- A side table for a grill cart, for plates and tools. People also pull the cart along by its edges.
- Datum: the cart's side face, level with the grill's rim; x outward, z up.
- Two brackets reach out 40 mm from the side. Their outer faces are 527.6 mm apart, and they span z = -5 to -61. Each has M5 holes at x = 23, z = -15 and -51. Two more M5 screws hold each to the cart, 15 mm in from its outer face; their nuts and ends stand out to x = 11.5.
- Load: 150 N down at the outer edge, and lifting by hand.
- Room: 440 mm out from the side, 560 front to rear.
- The top stands level with the rim, in rain and sun, and isn't repainted.
- 4,000 a year, two to a cart; one piece should serve left and right.

A folded pan in 1.2 mm stainless 304 gives a flat top with deep aprons to slip over the brackets. It is 356 x 531 mm, 63 mm high, and starts 5 mm from the cart. Inside it measures 531 - 2 x 1.2 = 528.6 mm, which leaves 0.5 mm a side over the brackets for the screws to draw up. At 530 mm it would only match their own spread of 527.6 mm, and a pan folded slightly tight wouldn't go on.

The front and rear aprons act as cantilevers. Each takes 75 N at 338 mm from its screws, or 25 N·m. Through the screw holes an apron has about 557 mm³ of section modulus, so it sees 46 MPa. Each screw takes 25,350 / 36 = 704 N, which is 117 MPa of bearing in the sheet.

The front and rear aprons each have a slot for the upper screw and a round hole for the lower. Both are closed, so the shelf can't lift off when someone pulls up on it. The lower edges where hands grip have open hems; the side hems start beyond the brackets' ends. The outer hem stops 83 mm short of each corner, to clear the brake's punch, so the bare edge there must be deburred.

The pan is symmetrical front to rear, so turning it round makes the other side's shelf. It is laser-cut, deburred, hemmed and folded, with no welds.

The model, in FreeCAD:

```python
"""Shelf. The origin is on its inner edge, SHELF_GAP out from the cart's side face, and level with its top; x runs outward, z up."""

import FreeCAD as App
import Part
from FreeCAD import Vector

DEPTH = 531  # 1 mm more inside than the brackets' spread, so that the pan slips over them
CART_H = 847
BACK = DEPTH / 2
SHEET = 1.2
RELIEF = 2.5  # corner reliefs, in gauges from the outer faces
BOLT_HOLE = 5.5
HANDS = (-1, 1)  # the two sides of a middle
SHELF_W, SHELF_H, SHELF_GAP = 356, 63, 5
HEM = 8
BRACKET_Z, BRACKET_PITCH, BRACKET_HOLES, SHELF_SLOT = 815, 36, (23, 15), 26
BRACKET_LEGS = (40, 35)
BRACKET_ROWS = [BRACKET_Z + k * BRACKET_PITCH / 2 for k in HANDS]
Z_AXIS = Vector(0, 0, 1)


def rounded_bar(length, width, height, radius):
    """A bar along x that stands on z = 0, its two upper long edges rounded."""
    bar = Part.makeBox(length, width, height, Vector(-length / 2, -width / 2, 0))
    edges = [
        e for e in bar.Edges
        if abs(e.CenterOfMass.x) < 1e-6 and e.CenterOfMass.z > height / 2
    ]
    return bar.makeFillet(radius, edges)


def fold(length, width, depth, t):
    """A channel along x, open below, its outer face on z = 0 and its two bends of inner radius t."""
    outer = rounded_bar(length, width, depth, 2 * t)
    inner = rounded_bar(length, width - 2 * t, depth - t, t)
    return outer.cut(inner).translated(Vector(0, 0, -depth))


def pan(length, width, depth, t):
    """A panel, its outer face on z = 0, with four flanges turned down that meet at the corners."""
    sides = []
    for turn, a, b in ((0, length, width), (90, width, length)):
        flange = a - 2 * t - 0.4
        flanges = [
            Part.makeBox(
                flange, t, depth - RELIEF * t,
                Vector(-flange / 2, h * (b - t) / 2 - t / 2, -depth),
            )
            for h in HANDS
        ]
        side = fold(a - 2 * RELIEF * t, b, depth, t).multiFuse(flanges)
        sides.append(side.rotated(Vector(), Z_AXIS, turn))
    return sides[0].fuse(sides[1]).removeSplitter()


def hem(length, t):
    """An open hem along x that turns toward -y, under a flange whose outer face is y = 0 and whose edge is z = 0."""

    def point(y, z):
        return Vector(-length / 2, y, z)

    profile = Part.Wire([
        Part.Arc(point(0, 0), point(-2 * t, -2 * t), point(-4 * t, 0)).toShape(),
        Part.LineSegment(point(-4 * t, 0), point(-4 * t, HEM)).toShape(),
        Part.LineSegment(point(-4 * t, HEM), point(-3 * t, HEM)).toShape(),
        Part.LineSegment(point(-3 * t, HEM), point(-3 * t, 0)).toShape(),
        Part.Arc(point(-3 * t, 0), point(-2 * t, -t), point(-t, 0)).toShape(),
        Part.LineSegment(point(-t, 0), point(0, 0)).toShape(),
    ])
    return Part.Face(profile).extrude(Vector(length, 0, 0))


def slot(x, bottom, top, width):
    """A cutter along y through the whole depth, its section upright, with bottom and top the centres of its round ends."""
    r = width / 2

    def point(dx, z):
        return Vector(x + dx, -BACK, z)

    profile = Part.Wire([
        Part.LineSegment(point(r, bottom), point(r, top)).toShape(),
        Part.Arc(point(r, top), point(0, top + r), point(-r, top)).toShape(),
        Part.LineSegment(point(-r, top), point(-r, bottom)).toShape(),
        Part.Arc(point(-r, bottom), point(0, bottom - r), point(r, bottom)).toShape(),
    ])
    return Part.Face(profile).extrude(Vector(0, DEPTH, 0))


low, high = (z - CART_H - SHEET for z in BRACKET_ROWS)
apron, side_hem = SHELF_H - 2 * SHEET, SHELF_W - BRACKET_LEGS[0] - 8

shelf = pan(SHELF_W, DEPTH, apron, SHEET).translated(Vector(SHELF_W / 2, 0, 0))
for h in HANDS:  # hems, where hands pull the cart
    shelf = shelf.fuse(
        hem(side_hem, SHEET)
        .rotated(Vector(), Z_AXIS, 90 - 90 * h)
        .translated(Vector(BRACKET_LEGS[0] + side_hem / 2, h * BACK, -apron))
    )
shelf = shelf.fuse(
    hem(DEPTH - 2 * (SHELF_H + 20), SHEET)  # ends clear of the brake's punch
    .rotated(Vector(), Z_AXIS, -90)
    .translated(Vector(SHELF_W, 0, -apron))
)
for h in HANDS:  # room for the brackets
    shelf = shelf.cut(
        Part.makeBox(
            2 * RELIEF * SHEET, 50, SHELF_H,
            Vector(-RELIEF * SHEET, h * (BACK - SHEET - 25) - 25, -SHELF_H),
        )
    )
# slot and hole are closed, so that the shelf bears a lift as well as a load
bolt_x = BRACKET_HOLES[0] - SHELF_GAP
shelf = shelf.cut(slot(bolt_x, high + BOLT_HOLE - SHELF_SLOT, high, BOLT_HOLE))
shelf = shelf.cut(
    Part.makeCylinder(BOLT_HOLE / 2, DEPTH, Vector(bolt_x, -BACK, low), Vector(0, 1, 0))
)

result = shelf.removeSplitter()
Part.show(result)
```
